This part at the end of a robot's forearm carries the wrist, which is 55 mm wide and tilts 135° each way. Its left side is sunk 6.5 mm round the tilt axis; a 62 mm tool reducer sits on it 53 to 75 mm ahead of that axis, and a 63 mm flange, 11 mm thick, has its face 100 mm ahead. All from that axis: the 99 mm forearm tube bolts on 215 mm behind, with four M5 screws at ±31 × ±15 mm and 5 mm pins at ±36 mm; two motors with 30 mm pilots lie lengthwise 20.5 mm above and below the middle, faces 193 mm behind, and through mitre gears each drives a 24 mm bearing cartridge 162 mm from the axis, whose flange seats 35 mm from the middle and whose 6 mm belt runs at 40.5 to 46.5 mm, partly in the side, which ends at 43 mm, and partly in an 8 mm cover held by five M3 screws; a 70 mm reducer set and a 56 mm bearing ring enter from the left, a 43 mm trunnion from the right. A crash puts 2.2 kN sideways 180 mm ahead of the axis, and 300 are needed a year.

Bearings, gears and motors must all keep their places to each other, so one piece holds them: a cored A356 sand casting, milled in three set-ups. Sand suits 300 a year, and light metal suits the end of an arm.

The cheeks stand 58 mm apart and are 86 mm wide outside. The trunnion's seat is bored through the left cheek's opening, so that both wrist bearings stand in line.

Each belt room is 8 mm deep, which leaves a 6 mm floor and, above and below, rims. The bevel of the inner edges thins the floor to 4 to 5 mm along its upper and lower edges, and the rims from 12 to 13 mm beside the room to 8 to 9 mm at the outside. Whether the cheeks bear the crash load is still to be tested.

Behind the axis the fork is only 78 mm high, so the flange passes it with about 2 mm to spare at full tilt. The cheeks' inner edges are bevelled by 17° to clear the tool reducer. A window through the middle, between the belts' two ends, takes out idle metal.

The model, in CadQuery:

```python
"""Wrist housing. B is the wrist's tilt, T the tool's turn; from the tilt axis x runs forward, y to the left and z up."""

import math
import cadquery as cq

DRAFT = 1.5  # on the castings
PITCH = {3: 0.5, 4: 0.7, 5: 0.8, 6: 1, 8: 1.25, 10: 1.5, 12: 1.75, 16: 2}
SERVO_W = 40
SERVO_PILOT_D = 30
SERVO_PCD = 46
SERVO_SHAFT_L = 25
REAM_STOCK = 0.2
TUBE_FRONT = -215
TUBE_ROWS = [(-388, 63), (-368, 62), (-320, 55), (-262, 50), (-212, 49.5)]  # x, radius
TUBE_SCREWS, TUBE_DOWEL_Y = [(sy * 31, sz * 15) for sy in (-1, 1) for sz in (-1, 1)], 36
FORK_HALF, FORK_GAP, FORK_R, NOTCH_X, NOTCH_H, FORK_H = 43, 29, 43, -79, 39, 47
CHEEK_BEVEL_Z, CHEEK_BEVEL = 23, 17  # the cheeks' inner edges give way to the T reducer
BELT_FLOOR = 35
WINDOW_X, WINDOW_HALF = (-136, -92), 29
SERVO_Z = 20.5
BELT_CENTRES = 162
MITRE_BACK = 20
MITRE_L = 13
MITRE_X = -math.sqrt(BELT_CENTRES ** 2 - SERVO_Z ** 2)
BELT_SLANT = math.degrees(math.asin(SERVO_Z / BELT_CENTRES))
SERVO_X = MITRE_X - (MITRE_BACK - MITRE_L) - SERVO_SHAFT_L
SIDE_SCREWS, CLAMP_SCREWS = [(38.5, 0), (-187, 30), (-187, -30)], [(-50, 33), (-50, -33)]  # x, z
CARTRIDGE_D = 24
TRUNNION_D = 43
CARTRIDGE_RIM = 7
BELT_PITCH = 3
BELT_BACK = 1.3
BELT_L = 390
REAR_PULLEY_Z = 22
FRONT_PULLEY_Z = 21
IDLER_U = 75
IDLER_D = 26
IDLER_THROW = 3.5
B_SET_D = 70
B_SET_L = 14
B_SPLINE_T = 6
B_PCD = 62
B_SCREWS = 12
B_OUTPUT_Y = 23
B_HUB_T = 2
B_RING_D = 56
B_RING_T = 2
B_SPLINE_Y, B_POST_Y = B_OUTPUT_Y + B_SET_L - B_SPLINE_T, B_OUTPUT_Y - B_HUB_T
WRIST_R = 39
WRIST_HALF = 27.5
DRILL_POINT = 118
GAUGE_D = 8
PLUG_L, PLUG_SINK = 8, 2.5  # DIN 906 M10x1


def circle_of(pcd, count, phase=0):
    angles = [math.radians(phase + 360 * k / count) for k in range(count)]
    return [(pcd / 2 * math.cos(a), pcd / 2 * math.sin(a)) for a in angles]


def outline(place, points):
    """Draws a closed outline through corners (u, v) or (u, v, radius)."""
    tips = [cq.Vector(p[0], p[1], 0) for p in points]
    path, end = None, None
    for k, (tip, point) in enumerate(zip(tips, points)):
        r = point[2] if len(point) > 2 else 0
        back, on = (tips[k - 1] - tip).normalized(), (tips[(k + 1) % len(tips)] - tip).normalized()
        half = back.getAngle(on) / 2
        start = tip + back * (r / math.tan(half))
        if path is None:
            path = place.moveTo(start.x, start.y)
        elif (start - end).Length > 1e-6:
            path = path.lineTo(start.x, start.y)
        end = tip + on * (r / math.tan(half))
        if r:
            mid = tip + (back + on).normalized() * (r / math.sin(half) - r)
            path = path.threePointArc((mid.x, mid.y), (end.x, end.y))
    return path.close()


def oblong(place, u0, u1, v0, v1, r):
    return outline(place, [(u0, v0, r), (u1, v0, r), (u1, v1, r), (u0, v1, r)])


def turned(place, points, profile):
    """Revolves corners (r, z) about the place's normal at each point."""
    solid = cq.Workplane("XZ").polyline(profile).close().revolve(360, (0, 0, 0), (0, 1, 0)).val()
    return place.pushPoints(points).eachpoint(lambda loc: solid.moved(loc), True)


def bore(place, d, depth, lead=0):
    r = d / 2
    mouth = [(r, -lead), (r + lead, 0), (0, 0)] if lead else [(r, 0.5), (0, 0.5)]
    return turned(place, [(0, 0)], [(0, -depth), (r, -depth), *mouth])


def drilled(place, points, d, depth, mouth_d=0, mouth_depth=0):
    r = d / 2
    point_length = r / math.tan(math.radians(DRILL_POINT / 2))
    if mouth_d:
        mouth = [(r, -mouth_depth), (mouth_d / 2, -mouth_depth), (mouth_d / 2, 0.5)]
    else:
        mouth = [(r, 0.5)]
    return turned(place, points, [(0, -depth - point_length), (r, -depth), *mouth, (0, 0.5)])


def tapped(place, points, m, length, pitch=0, run_out=3):
    pitch = pitch or PITCH[m]
    return drilled(place, points, round(m - pitch, 1), length + run_out * pitch, m, length)


def reamed(place, points, d, length, run_out=1):
    return drilled(place, points, d - REAM_STOCK, length + run_out, d, length)


def cartridge_holes(d, phase=0):
    return circle_of(d + CARTRIDGE_RIM, 3, phase)


def pulley_radius(teeth):
    return teeth * BELT_PITCH / (2 * math.pi) - 0.38


def idler_v():
    """Where the idler takes up a belt's spare length, with its eccentric at mid travel."""
    a, b, rest = pulley_radius(REAR_PULLEY_Z), pulley_radius(FRONT_PULLEY_Z), BELT_CENTRES - IDLER_U
    spare = BELT_L - 2 * BELT_CENTRES - BELT_PITCH * (REAR_PULLEY_Z + FRONT_PULLEY_Z) / 2
    return a + (b - a) * IDLER_U / BELT_CENTRES + BELT_BACK + IDLER_D / 2 - math.sqrt(2 * spare * IDLER_U * rest / BELT_CENTRES)


B_SIDE = cq.Workplane(cq.Plane((0, 0, 0), (1, 0, 0), (0, 1, 0)))
T_SIDE = cq.Workplane("XZ")
REAR = cq.Workplane(cq.Plane((TUBE_FRONT, 0, 0), (0, -1, 0), (-1, 0, 0)))
B_SERVO = cq.Workplane(cq.Plane((SERVO_X, 0, SERVO_Z), (0, 1, 0), (-1, 0, 0)))
T_SERVO = cq.Workplane(cq.Plane((SERVO_X, 0, -SERVO_Z), (0, -1, 0), (-1, 0, 0)))
BELT_ROOM = [(29.5, 29.5, 29.5), (-28, 29.5, 20), (-42, 26, 12), (-60, 26, 12), (-150, 41, 30), (-181.5, 41, 12), (-181.5, -41, 12), (-150, -41, 30), (-60, -26, 12),
             (-42, -26, 12), (-28, -29.5, 20), (29.5, -29.5, 29.5)]
MITRE_FILLER, B_PIN = (MITRE_X, SERVO_Z), (-28, 17)  # each mitre room is greased from the other side's belt room

# The fork, with its drafted gap and the cheeks' bevels
half = [(FORK_R, FORK_R, FORK_R), (-25, FORK_R, 100), (-60, NOTCH_H, 100), (NOTCH_X - 12, NOTCH_H, 100), (-150, FORK_H, 100), (TUBE_FRONT, FORK_H, 0)]
fork_profile = half + [(x, -z, r) for x, z, r in reversed(half)]
body = outline(T_SIDE.workplane(offset=-FORK_HALF), fork_profile).extrude(2 * FORK_HALF)

gap = oblong(cq.Workplane("XY"), NOTCH_X, 70, -FORK_GAP, FORK_GAP, 4).extrude(60, taper=-DRAFT)
bevel = oblong(cq.Workplane("XY", origin=(0, 0, CHEEK_BEVEL_Z)), NOTCH_X + 6, 70, -FORK_GAP, FORK_GAP, 4).extrude(FORK_R + 1 - CHEEK_BEVEL_Z, taper=-CHEEK_BEVEL)
for tool in (gap, bevel):
    body = body.cut(tool).cut(tool.mirror("XY"))

# Stands in from the left cheek, and takes the B reducer's screws.
face, lean = B_POST_Y + FORK_GAP - WRIST_HALF, FORK_R * math.tan(math.radians(DRAFT))
boss = B_SIDE.circle(WRIST_R).extrude(BELT_FLOOR + 1).cut(
    cq.Workplane("YZ", origin=(-FORK_R, 0, 0))
    .polyline([(face, 0), (face + lean, FORK_R), (-1, FORK_R), (-1, -FORK_R), (face + lean, -FORK_R)])
    .close()
    .extrude(2 * FORK_R)
)
body = body.union(boss)

# The rear end rounds down to the tube
tube_r = TUBE_ROWS[-1][1]
body = body.intersect(
    cq.Workplane("XZ")
    .polyline([(TUBE_FRONT - 5, 0), (TUBE_FRONT - 5, tube_r), (TUBE_FRONT + 2, tube_r), (TUBE_FRONT + 44, tube_r + 28), (70, tube_r + 28), (70, 0)])
    .close()
    .revolve(360, (0, 0, 0), (1, 0, 0))
)

# Lightening window, through both belt floors
body = body.cut(
    oblong(T_SIDE.workplane(offset=-BELT_FLOOR - 1), *WINDOW_X, -WINDOW_HALF, WINDOW_HALF, 12).extrude(2 * (BELT_FLOOR + 1))
)

# Belt rooms, and what is machined from them
for side in (B_SIDE, T_SIDE):
    cover, floor = side.workplane(offset=FORK_HALF), side.workplane(offset=BELT_FLOOR)
    apex = side.transformed(rotate=(0, 0, BELT_SLANT), offset=(MITRE_X, -SERVO_Z, BELT_FLOOR))
    body = (
        body.cut(outline(floor, BELT_ROOM).extrude(FORK_HALF - BELT_FLOOR + 1))
        .cut(bore(apex, CARTRIDGE_D, BELT_FLOOR - 4, lead=0.5))
        .cut(tapped(apex, cartridge_holes(CARTRIDGE_D), 3, 8))
        .cut(tapped(cover, SIDE_SCREWS + CLAMP_SCREWS, 3, 7))
        .cut(tapped(apex, [(IDLER_U + IDLER_THROW, idler_v())], 4, 9))  # idler screw
        .cut(tapped(floor, [MITRE_FILLER], 10, PLUG_L + PLUG_SINK + 1.5, 1))  # grease port
        .cut(drilled(floor, [MITRE_FILLER], 5, BELT_FLOOR - 10))  # grease way
    )

# B reducer
ledge_y = B_SPLINE_Y - B_RING_T
ledge = B_SIDE.workplane(offset=ledge_y)
body = (
    body.cut(bore(B_SIDE.workplane(offset=FORK_HALF), B_SET_D, FORK_HALF - ledge_y, lead=0.5))
    .cut(bore(ledge, B_RING_D, 8, lead=0.4))
    .cut(tapped(ledge, circle_of(B_PCD, B_SCREWS, BELT_SLANT), 3, 8.5))
)

# Trunnion
t_floor = T_SIDE.workplane(offset=BELT_FLOOR)
body = (
    body.cut(bore(B_SIDE.workplane(offset=-FORK_GAP), TRUNNION_D, BELT_FLOOR - FORK_GAP + 1))  # through the left cheek, so that both bearings stand in line
    .cut(bore(t_floor, TRUNNION_D + 0.2, 1, lead=0.5))
    .cut(reamed(t_floor, [B_PIN], GAUGE_D / 2, 7))  # B gauge pin
    .cut(tapped(t_floor, cartridge_holes(TRUNNION_D, BELT_SLANT + 180), 3, 8))
)

# Motor room
room_w, room_h = SERVO_W + 3, SERVO_W + 2 * SERVO_Z + 3
body = body.cut(
    oblong(REAR.workplane(offset=TUBE_FRONT - SERVO_X), -room_w / 2, room_w / 2, -room_h / 2, room_h / 2, 6.5).extrude(SERVO_X - TUBE_FRONT + 1)
)
for servo in (B_SERVO, T_SERVO):
    body = (
        body.cut(bore(servo, SERVO_PILOT_D, 4, lead=0.5))
        .cut(servo.workplane(offset=-45).circle(12).extrude(41.5))  # mitre room
        .cut(tapped(servo, circle_of(SERVO_PCD, 2, 45), 4, 9))
    )

# Tube screws and dowels
body = body.cut(tapped(REAR, TUBE_SCREWS, 5, 14)).cut(reamed(REAR, [(-TUBE_DOWEL_Y, 0), (TUBE_DOWEL_Y, 0)], 5, 10))

result = body
```
